The stationary core of a 1.5 kW servo motor is a stack of sheets, 60 mm long, and this is one sheet. Angles are about the shaft's axis.

- The core sits in a frame bored to 120 mm, and passes 42 N m to it, hot or cold.
- Two 4 mm dowels reach in through the frame at 0°, to a radius of 57 mm.
- The ten-pole rotor is 79.8 mm across.
- Twelve coils, one to a tooth, are wound in place by a needle 2 mm thick that works from the bore.
- An insulator on each end has pins of 2, 2.5 and 2 mm at 60°, 180° and 300°, on a radius of 54.5 mm.
- The field alternates at up to 333 Hz.
- A year's motors take 720,000 sheets.

720,000 sheets a year call for a progressive die, which also holds bore and outside true to each other. The material is electrical steel M400-50A, 0.5 mm thick, so 120 sheets make the stack.

The outside is 120.1 mm: the warmed frame shrinks on with 0.1 mm of interference. A keyway, 4.1 mm wide and reaching to 56.8 mm radius, takes the dowels, which carry the torque when heat eases that grip. The 81 mm bore leaves 0.6 mm round the rotor.

The twelve teeth are 11 mm wide with parallel sides. Each tooth's flux splits two ways in the ring behind it, so that ring can be about half as wide; it is 5.0 mm at its thinnest behind the slots. The slots' mouths are 2.8 mm, which gives the needle 0.4 mm on each side.

Three holes, 0.3 mm over their pins, take the insulators. Eleven small grooves lie round the rim.

Six round dimples lock each sheet to the next. Without them the stack is loose while it is wound, and the two dowels, which touch only 16 of the 120 sheets, can't hold the rest when the frame is hot. The dimples are 2 mm across and 0.3 mm deep, and lie behind every other tooth, on the radius of the insulators' pins but clear of them. The die presses each one out below as a button, 0.01 mm larger than the dimple it enters, so that it grips. Even if all 42 N m crossed from one sheet to the next, each button would bear 128 N, which is 214 N/mm² on its side of 2 x 0.3 mm; the steel yields at about 300 N/mm².

In the first sheet of each stack the die pierces the dimples through. So the stacks come apart from each other, and no button holds the insulator off.

CAD program (CadQuery, mm):

```python
"""Stator lamination. The first sheet of each stack has holes in place of its dimples."""

import math
import cadquery as cq

square = 130
half = square / 2
rear_spigot_d = 120
stator_pin = (4, 8)
sheet_t = 0.5
teeth = 12
stator_d, shrink_fit, stator_bore = rear_spigot_d, 0.1, 81
tooth_w = 11
neck_r = 42.5
slot_r = 53.2
slot_mouth = 2.8
yoke_notch_d = 3
stator_keyway_w, stator_keyway_r = stator_pin[0] + 0.1, half - stator_pin[1] - 0.2
insulator_pins = {2: 2, 6: 2.5, 10: 2}
peg_r = 54.5
peg_play = 0.3
dimple_d, dimple_depth = 2, 0.3  # they lock each sheet to the next


def polar(r, angle):
    return r * math.cos(math.radians(angle)), r * math.sin(math.radians(angle))


tooth_angle = 360 / teeth
slot_angles = [(k + 0.5) * tooth_angle for k in range(teeth)]


def slot_wall(inset=0):
    """The corners of one slot, which lies about +X, from one lip of its mouth round to the other."""
    cos, sin = polar(1, tooth_angle / 2)
    lip, flank, yoke = neck_r + inset, tooth_w / 2 + inset, slot_r - inset
    side = [(lip, slot_mouth / 2 - min(inset, 0)), (lip, (lip * sin - flank) / cos), (yoke * cos + flank * sin, yoke * sin - flank * cos)]
    return [(x, -y) for x, y in side] + [(yoke / cos, 0)] + side[::-1]


def slot_corners(inset=0):
    """The slot with its mouth."""
    wall, inside = slot_wall(inset), stator_bore / 2 - 2
    return [(inside, wall[0][1]), *wall, (inside, wall[-1][1])]


insulator_pin_places = [(polar(peg_r, tooth * tooth_angle), d) for tooth, d in insulator_pins.items()]
stacking_grooves = [polar(stator_d / 2, tooth * tooth_angle) for tooth in range(1, teeth)]
dimples = [polar(peg_r, tooth * tooth_angle) for tooth in range(1, teeth, 2)]  # the insulators' pins are at even teeth

part = cq.Workplane("XY").circle((stator_d + shrink_fit) / 2).circle(stator_bore / 2).extrude(sheet_t)

slot = cq.Workplane("XY").polyline(slot_corners()).close().extrude(sheet_t)
for angle in slot_angles:
    part = part.cut(slot.rotate((0, 0, 0), (0, 0, 1), angle))

part = (
    part.pushPoints(stacking_grooves)
    .circle(yoke_notch_d / 2)
    .cutThruAll()
    .moveTo(stator_keyway_r + stator_pin[1] / 2, 0)
    .rect(stator_pin[1], stator_keyway_w)
    .cutThruAll()
)
for place, d in insulator_pin_places:
    part = part.pushPoints([place]).circle((d + peg_play) / 2).cutThruAll()

# Each dimple stands out below as a button, which is pressed into the next sheet's dimple. The 0.01 mm by which it grips is left undrawn
part = part.pushPoints(dimples).circle(dimple_d / 2).extrude(-dimple_depth)
part = part.cut(
    cq.Workplane("XY", origin=(0, 0, sheet_t)).pushPoints(dimples).circle(dimple_d / 2).extrude(-dimple_depth)
)

result = part
```
